Seventy-six of these, hinged together, make the curtain that shuts light out of an imaging cabinet; 1,520 are needed a year.
- The ends run in facing grooves with floors 448 mm apart, sliding on guide edges of 32 mm radius at the rear corner and 197 mm at the front.
- Over top and front the track is 5.4 mm high, and there the curtain is pushed by hand with up to 50 N. It must not zigzag.
- The first slat is hinged in a tube of 3 mm bore with a 1.8 mm mouth.
- The last one holds the handle by a bead 2.5 mm in diameter on a 0.85 mm neck. That joint folds 38° inward as it passes the rear corner.
- Slats join by sliding in endwise, and no light may come straight through.

Each slat must be its own hinge, and 1,520 a year justify an extrusion die, so the whole section is extruded in 6063, sawn to 446.5 mm and clear anodised.

One edge carries a 2.5 mm bead on a neck, which also fits the tail tube. The other is a C-shaped socket with 3.1 mm bore and 4.8 mm outside, which slides on the guide edge. The socket's mouth is 1.9 mm wide, so the bead stays in. It is placed to let the joint fold 40° inward but only about 5° outward.

At 13 mm pitch the middle line at the rear corner has a radius of 34.4 mm, and neighbouring slats fold 22°. The flat face reaches over the hinge and covers it. It stops 0.3 mm short of the next face, which is just the bead's play to one side, so pushed slats butt face to face and stay straight. Walls are 0.85 mm. A small countersink at one end of the socket helps the next bead in.

The model, in CadQuery:

```python
"""Slat. The next slat slides in from the right."""

import math
import cadquery as cq

WIDTH = 460
CHEEK_T = 10
HALF = WIDTH / 2 - CHEEK_T  # middle to a cheek's inner face
GROOVE_DEPTH = 4
SLAT_PITCH, SLAT_T, SLAT_WALL = 13, 4.8, 0.85
SLAT_L = 2 * (HALF + GROOVE_DEPTH) - 1.5
BEAD_D, SOCKET_LEAD = 2.5, 0.3
SLAT_WEB, SLAT_SEAM = 3.2, 0.3  # the faces of two slats butt across this seam as the bead bottoms, so that a pushed curtain stays straight
SLAT_BEVEL = (2, 0.3)  # along both edges of the face
SLAT_MOUTH = (21, -56)  # degrees between which a socket is open
RIGHT = (1, 0, 0)


def on_socket(radius, angle):
    """A point of the section, at that radius and angle about the socket's middle."""
    a = math.radians(angle)
    return (SLAT_PITCH + radius * math.cos(a), radius * math.sin(a))


def slat_section(plane):
    """x runs from the bead to the socket, a C that holds the next slat's bead; y points out of the cabinet."""
    top, under, tip = SLAT_T / 2, SLAT_T / 2 - SLAT_WALL, SLAT_PITCH + SLAT_WEB - SLAT_SEAM
    wide, deep = SLAT_BEVEL
    upper, lower = SLAT_MOUTH
    neck = SLAT_WALL / 2
    neck_x = math.sqrt((BEAD_D / 2) ** 2 - neck**2)  # where the neck leaves the bead
    meet = math.degrees(math.asin(under / top))  # where the socket's outside meets the underside of the face
    return (
        plane.moveTo(neck_x, neck)
        .lineTo(SLAT_WEB, neck)
        .lineTo(SLAT_WEB, top - deep)
        .lineTo(SLAT_WEB + wide, top)
        .lineTo(tip - wide, top)
        .lineTo(tip, top - deep)
        .lineTo(tip, under)
        .lineTo(*on_socket(top, meet))
        .threePointArc(on_socket(top, (meet + upper) / 2), on_socket(top, upper))
        .lineTo(*on_socket(under, upper))
        .threePointArc(on_socket(under, 180), on_socket(under, lower))
        .lineTo(*on_socket(top, lower))
        .threePointArc(on_socket(top, 180), on_socket(top, 180 - meet))
        .lineTo(SLAT_WEB + SLAT_WALL, under)
        .lineTo(SLAT_WEB + SLAT_WALL, -neck)
        .lineTo(neck_x, -neck)
        .threePointArc((-BEAD_D / 2, 0), (neck_x, neck))
        .close()
    )


lead = cq.Solid.makeCone(
    SLAT_T / 2 - SLAT_WALL,
    SLAT_T / 2 - SLAT_WALL + SOCKET_LEAD,
    SOCKET_LEAD,
    pnt=cq.Vector(SLAT_L / 2 - SOCKET_LEAD, SLAT_PITCH, 0),
    dir=cq.Vector(*RIGHT),
)

result = (
    slat_section(cq.Workplane("YZ").workplane(offset=-SLAT_L / 2))
    .extrude(SLAT_L)
    .cut(cq.Workplane(obj=lead))
)
```
